Design the right aileron of a 2.1 m survey drone. Take the hinge axis as datum, with x measured outward from the aileron's inner end.

The opening in the wing is 396.6 mm long, and its front wall is 1.1 mm ahead of the axis. The wing's upper surface passes about 4.5 mm above the axis at the inner end and 0.7 mm at the outer; its underside is 14 mm below. Its trailing edge lies 54 mm behind the axis at the inner end and 43 mm at the outer.

Travel is 22° up and 28° down. Three hinges sit at x 40, 198 and 355; their leaves are 12 mm wide, 10 mm long and 1 mm thick. A control horn stands on the underside at x 100, 18 mm aft. Its foot is 12 x 16 x 1.2 mm with a blade root 4.7 mm deep, and its eye is 25 mm below the axis. The rod can push or pull 16.5 N. Leaves and horn are bonded in with contact cement.

Quantity: 1,000 a year, flown outdoors.

With the servo stalled, 16.5 N at 25 mm puts 0.41 N m into the surface. Moulded bead foam carries this if the horn is keyed in as well as bonded, so its foot is sunk 1.2 mm and its blade has a slot. About 7 mm of foam remains above the slot.

The aileron continues the wing's section and is 395 mm long, which leaves 0.8 mm at each end. Its front face stands 1.1 mm behind the axis and is upright down to 2.5 mm below it. From there it slopes back at 34°. At 28° down the slope still leans 6° away from the wing; an upright face would strike it.

The hinge leaves drop into seats that open upward. The trailing edge is 3.2 mm thick, because the foam does not fill less.

CAD program (FreeCAD, mm):

```python
"""Aileron right, in the aircraft's axes: x from the centre plane toward the left wing tip, y aft from the nose, z up from the landing pads.

The hinge axis lies at y 545, z 149. The aileron's inner end is at x -520, its outer end at x -915.
"""

import math
import FreeCAD as App
import Part
from FreeCAD import Vector

WING_Z = 135  # the flat underside
WING = [(143, 310, 605, 150, WING_Z, 1), (440, 312, 601, 150, WING_Z, 1), (680, 316, 594, 149, WING_Z, 1),
        (900, 321, 588, 146, WING_Z, 0.97), (935, 322, 588, 146, WING_Z, 0.95), (965, 326, 589, 145, 136, 0.9),
        (990, 337, 590, 145, 138, 0.8), (1012, 358, 591, 145, 141, 0.65), (1031, 392, 592, 145, 145, 0.5),
        (1043, 440, 593, 146, 148, 0.34), (1050, 510, 593, 148, 149, 0.3)]
TRAILING_EDGE = 3.2  # thickness of every trailing edge: the foam fills no less
HINGE, HINGE_GAP, NOSE_LAND, BEVEL = (12, 10, 1), 1.1, 2.5, 34
HORN_ROOT = [(-6.5, -1), (6.5, -1), (5, -4.7), (-5, -4.7)]  # the blade that keys it into the foam

# The left aileron: places along the hinge line, aft, and out through the underside are from its origin
ORIGIN = Vector(620, 545, 149)
SPAN, HINGES, HORN, LEAF = (-100, 295), (-60, 98, 255), (18, 14), 12


def between(rows, at):
    """The row at that place, on curves that pass through all rows and never overshoot them."""
    steps = [b[0] - a[0] for a, b in zip(rows, rows[1:])]
    rates = [[(v - u) / h for u, v in zip(a, b)] for a, b, h in zip(rows, rows[1:], steps)]
    slopes = [rates[0], *([2 * p * q / (p + q) if p * q > 0 else 0 for p, q in zip(a, b)] for a, b in zip(rates, rates[1:])), rates[-1]]
    k = sum(r[0] <= at for r in rows[1:-1])
    t, h = (at - rows[k][0]) / steps[k], steps[k]
    return [(1 + 2 * t) * (1 - t) ** 2 * a + t * (1 - t) ** 2 * h * p + t * t * (3 - 2 * t) * b + t * t * (t - 1) * h * q
            for a, b, p, q in zip(rows[k], rows[k + 1], slopes[k], slopes[k + 1])]


def even(rows, count):
    """So many rows at even steps along the outline: a loft through uneven sections bulges."""
    run = [0]
    for a, b in zip(rows, rows[1:]):
        run.append(run[-1] + math.hypot(b[0] - a[0], max(abs(v - u) for u, v in zip(a[1:4], b[1:4]))))
    return [between([(s, *r) for s, r in zip(run, rows)], run[-1] * k / (count - 1))[1:] for k in range(count)]


def fullness(s):
    """Thickness along the chord of a NACA four-digit section, 1 at its thickest."""
    return 2.969 * math.sqrt(s) - 1.26 * s - 3.516 * s ** 2 + 2.843 * s ** 3 - 1.036 * s ** 4


def wing_curve(front, back, nose, heel, factor):
    """The flat-bottomed wing section: (y, z) for s from 1 (upper trailing edge) through 0 (nose) to -1."""
    def point(s):
        u = abs(s)
        chord_line = nose + (heel - nose) * u
        camber = 1 - ((u - 0.4) / (0.4 if u < 0.4 else 0.6)) ** 2
        if s >= 0:
            z = chord_line + TRAILING_EDGE * u + factor * (back - front) * (0.06 * fullness(u) + 0.04 * camber)
        else:
            chin = 1 - math.sqrt(1 - (1 - min(u / 0.15, 1)) ** 2)
            belly = (nose - WING_Z) * min(factor / 0.95, 1) ** 1.5
            z = chord_line - belly * (1 - u - chin)
        return front + (back - front) * u, z
    return point


def foil(curve, x):
    """A section as a wire in the plane at x."""
    points = []
    for k in range(-16, 17):
        t = k / 16
        s = math.copysign(1 - math.cos(abs(t) * math.pi / 2), t)
        points.append(Vector(x, *curve(s)))
    spline = Part.BSplineCurve()
    spline.interpolate(Points=points, Parameters=[float(k) for k in range(33)])
    return Part.Wire([spline.toShape(), Part.LineSegment(points[-1], points[0]).toShape()])


def wing_skin():
    sections = [foil(wing_curve(*r[1:]), r[0]) for r in even(WING, 38)]
    return Part.makeLoft(sections, True, False, False, 8)


def across(points, start, end):
    """A section (aft, out) extruded along the hinge line."""
    corners = [ORIGIN + Vector(start, aft, -out) for aft, out in points]
    return Part.Face(Part.makePolygon(corners + corners[:1])).extrude(Vector(end - start, 0, 0))


def surface():
    bevel = HINGE_GAP + (30 - NOSE_LAND) * math.tan(math.radians(BEVEL))
    return across([(HINGE_GAP, -30), (HINGE_GAP, NOSE_LAND), (bevel, 30), (90, 30), (90, -30)], *SPAN)


def leaf_seats():
    wide, long, thick = HINGE
    c, s = math.cos(math.radians(LEAF)), math.sin(math.radians(LEAF))
    floor = [(y * c - thick / 2 * s, y * s + thick / 2 * c) for y in (-long - 0.4, long + 0.4)]
    section = floor + [(y, -20) for y, _ in floor[::-1]]
    return [across(section, x - wide / 2 - 0.3, x + wide / 2 + 0.3) for x in HINGES]


def horn_seat():
    corners = [Vector(-0.95, y * 1.02, z * 1.02) for y, z in HORN_ROOT]
    root = Part.Face(Part.makePolygon(corners + corners[:1])).extrude(Vector(1.9, 0, 0))
    seat = Part.makeBox(12.2, 16.2, 5.2, Vector(-6.1, -8.1, -1.2)).fuse(root)
    aft, out = HORN
    place = App.Placement(ORIGIN + Vector(0, aft, -out), App.Rotation(Vector(0, 1, 0), 180))
    return seat.transformed(place.toMatrix())


def make_aileron_left():
    part = wing_skin().common(surface())
    for seat in [*leaf_seats(), horn_seat()]:
        part = part.cut(seat)
    return part


def make_aileron_right():
    return make_aileron_left().mirror(Vector(0, 0, 0), Vector(1, 0, 0))


result = make_aileron_right()
Part.show(result)
```
